Staff pour disinfectant into a mobile robot through a filler neck on its flank, and this part carries the neck on the body shell. The shell is nearly upright there: round, 187 mm in radius where the filler's axis passes, and 1.2° narrower toward the top. The axis leaves it outward and upward at 45°, through a 44 mm hole. The neck's flange, 62 mm across, has to sit 35 mm out from the shell, measured along the axis. Below the flange the neck is 56 mm for 3 mm, then tapers to 40 mm at 13 mm, and goes on as a 40 mm hose tail. Spills must run off outside the shell. A can leaning on the mouth presses down with about 50 N. Quantity: 300 a year.

The foot has to follow a tapered round shell at 45°, a shape that is awkward to mill and too rare at 300 a year for a mould. I print it in PA12, then fill and paint it to match the shell and to keep liquid out of the grain.

It is a sleeve of 62 mm, flush with the neck's flange, so no ledge holds spills. Cut by the shell, it is only about 5 mm long on its upper side and 65 mm on the lower. The inside follows the neck's cone and tail with 0.3 mm for adhesive, which makes the bore 40.6 mm. A gap of 0.1 mm is too tight for a print: PA12 scatters by about ±0.3 mm, so a 40.2 mm bore can come out at 39.9 mm and keep the neck from its seat. This one comes out at 40.3 mm or more; a gap-filling adhesive centres the neck well enough and bonds it along the sleeve.

The foot meets the shell in an oval of about 62 × 86 mm. A can leans on the mouth's outer lip, 18 mm beyond the flange's seat and 30 mm off the axis. Its 50 N so acts some 59 mm out from the shell, which makes 2.9 N m, still little for a bond of that size.

CAD program (build123d, mm):

```python
"""Filler saddle. Bonded on the lower shell; it holds the filler's mouth clear of the body, so that spills stay outside.
Drawn upright: z runs outward along the filler's axis from the seat of the neck's flange, and x points to the sleeve's long lower side."""

import functools
from math import cos, exp, hypot, radians, sin, sqrt, tan
from build123d import *

CORNER_CENTRE = 60
RING_TOP = 216
BOND = 0.1
NECK_GAP = 0.3  # round the neck's cone and tail, for the print's scatter; the adhesive fills it
WAIST_Z, WAIST_R, WAIST_DRAFT = 400, 190.5, 1.2
CROWN_Z, CROWN_R = 690, 2000  # above this height the barrel curves in
FLARE_HALF, FLARE_RUN, SQUARE_RUN = 229, 48, 72  # the flare and its squareness fade out over these heights
FILLER_ANGLE = 151
FILLER_R = 113
FILLER_D = 40
FILLER_LEAN = 45
FILLER_KNEE = 490
SADDLE_D = 62
SADDLE_END = 140
MOUTH_D = 52
CUT = Mode.SUBTRACT


def polar(r, angle):
    return r * cos(radians(angle)), r * sin(radians(angle))


def rounded(points):
    """A polygon; a third number is the radius of that corner."""
    with BuildSketch() as outline:
        Polygon(*[p[:2] for p in points], align=None)
        for x, y, r in (p for p in points if len(p) == 3):
            fillet(outline.vertices().sort_by_distance((x, y, 0))[0], r)
    return outline.sketch


def turned(profile, mode=Mode.ADD):
    revolve(Plane.XZ * rounded(profile), Axis.Z, mode=mode)


def hoop(points):
    return Face(Wire([Edge.make_spline([Vector(p) for p in points], periodic=True, parameters=list(range(len(points) + 1)))]))


def barrel_r(z):
    return WAIST_R - (z - WAIST_Z) * tan(radians(WAIST_DRAFT)) - max(z - CROWN_Z, 0) ** 2 / (2 * CROWN_R)


def flare_r(angle, z):
    """The lower shell's radius: the base's rounded square fades into the round waist."""
    a, rise = radians(abs((angle + 45) % 90 - 45)), z - RING_TOP
    along, across = CORNER_CENTRE * (cos(a) + sin(a)), CORNER_CENTRE * (cos(a) - sin(a))
    foot = FLARE_HALF / cos(a) if FLARE_HALF * tan(a) < CORNER_CENTRE else along + sqrt((FLARE_HALF - CORNER_CENTRE) ** 2 - across ** 2)
    flare = (FLARE_HALF - barrel_r(RING_TOP)) * exp(-rise / FLARE_RUN) + (foot - FLARE_HALF) * exp(-rise / SQUARE_RUN)
    return barrel_r(z) + flare * exp(-(rise / (WAIST_Z - RING_TOP)) ** 4)


@functools.cache
def flare_body(out=0, z0=RING_TOP - 4, z1=644):
    def point(angle, z):
        return (*polar(flare_r(angle, z) + out * hypot(1, flare_r(angle, z + 0.5) - flare_r(angle, z - 0.5)), angle), z)

    with BuildPart() as body:
        loft([hoop([point(angle, z0 + (z1 - z0) * (k / 13) ** 1.5) for angle in range(90, 450, 9)]) for k in range(14)])
    return body.part


KNEE = Rot(0, 0, FILLER_ANGLE) * Pos(FILLER_R, 0, FILLER_KNEE)
SPOUT = KNEE * Rot(0, FILLER_LEAN, 0)
NECK_CONE = [(FILLER_D / 2, -13), (MOUTH_D / 2 + 2, -3), (MOUTH_D / 2 + 2, 0)]

with BuildPart() as saddle:
    turned([(FILLER_D / 2 + NECK_GAP, -80), (SADDLE_D / 2, -80), (SADDLE_D / 2, 0), *[(r + NECK_GAP, z) for r, z in NECK_CONE[::-1]]])
    add((SPOUT * Pos(0, 0, SADDLE_END)).inverse() * flare_body(BOND), mode=CUT)

result = saddle.part
```
